A prosthetist sets how softly a prosthetic knee straightens by turning an adjuster with a 4 mm hexagon key from behind. It lies in an 8 mm bore through a steel block 19 mm thick, and at mid-thickness must move the foot of a 4 mm stem, square to the bore, from 2.1 to 2.9 mm off the bore's axis and back, while oil presses the stem on it with up to 140 N. It may stand out 1.5 mm behind the block and 2.2 mm in front, must show its setting, must not creep in use, and lives in splashed water; 1,500 a year.

An eccentric gives the 0.8 mm of lift in half a turn and has no end that a key could force. The neck is 5 mm in diameter, set 0.4 mm off centre and 4.4 mm long, so its surface runs from 2.1 to 2.9 mm off the axis.

It also holds itself. The stem's 140 N acts at 0.4 mm, while friction acts at 2.5 mm on the neck and 4 mm in the bore. Any friction coefficient above 0.4 / 6.5 = 0.06 keeps it still, and an O-ring near the front adds drag.

A 10 mm head stops it at the rear and a clip in a 6 mm groove at the front, with 0.15 mm of end play. The head stands out 1.1 mm and carries a groove over the cam's crest as an index.

Stainless 303 turns easily and resists water. The neck is cut in offset jaws, and the socket is broached.

CAD program (CadQuery, mm):

```python
"""Extension cam."""

import math
import cadquery as cq

END_BLOCK = (21, 19)
CAM_D = 8
CAM_NECK = (5, 4.4)
CAM_THROW = 0.4
CAM_SEAL = -5.8
CLIP, CLIP_Z = (6, 12, 0.7), -END_BLOCK[1] / 2 - 0.05  # groove, outside, thickness; head and clip hold the cam endwise
CAM_R, CAM_TIP, CAM_END, CAM_HEAD = CAM_D / 2 - 0.03, -11.5, 10.6, 5
CAM = [(0, CAM_TIP), (3.6, CAM_TIP), (CAM_R, CAM_TIP + 0.4), (CAM_R, CLIP_Z - 0.75), (CLIP[0] / 2, CLIP_Z - 0.75), (CLIP[0] / 2, CLIP_Z), (CAM_R, CLIP_Z),
       (CAM_R, CAM_SEAL - 0.7), (3.25, CAM_SEAL - 0.7), (3.25, CAM_SEAL + 0.7), (CAM_R, CAM_SEAL + 0.7), (CAM_R, -CLIP_Z), (CAM_HEAD, -CLIP_Z), (CAM_HEAD, CAM_END - 0.3), (CAM_HEAD - 0.3, CAM_END), (0, CAM_END)]
CAM_TICK = (1, 0.3, 3.8)  # the index on its head lies over the crest: width, depth, and radius at which its round inner end is centred
ADJUSTER_KEY = (4, 3.2)  # the hexagon socket's width across flats, and its depth


def make_turned(section):
    return cq.Workplane("XZ").polyline(section).close().revolve(360, (0, 0), (0, 1))


def make_bit(d, depth, angle=140):
    """The hole that a drill leaves, down from z = 0."""
    point = d / 2 / math.tan(math.radians(angle / 2))
    return make_turned([(0, 0), (d / 2, 0), (d / 2, -depth), (0, -depth - point)])


def socket_drill(af):
    return round(af * 20.6) / 20


def make_socket(af, depth):
    """A broached hexagon socket with room for the chips, down from z = 0."""
    across_corners = (af + 0.06) / math.cos(math.radians(30))
    hexagon = cq.Workplane("XY").polygon(6, across_corners).extrude(-depth)
    return make_bit(socket_drill(af), depth + 0.8).union(hexagon)


neck = (
    cq.Workplane("XY")
    .circle(CAM_D)
    .moveTo(0, CAM_THROW)
    .circle(CAM_NECK[0] / 2)
    .extrude(CAM_NECK[1] / 2, both=True)
)
tick = (
    cq.Workplane("XY", origin=(0, CAM_HEAD, CAM_END))
    .slot2D(2 * (CAM_HEAD - CAM_TICK[2]) + CAM_TICK[0], CAM_TICK[0], 90)
    .extrude(-CAM_TICK[1])
)

result = (
    make_turned(CAM)
    .cut(neck)
    .cut(make_socket(*ADJUSTER_KEY).translate((0, 0, CAM_END)))
    .cut(tick)
)
```
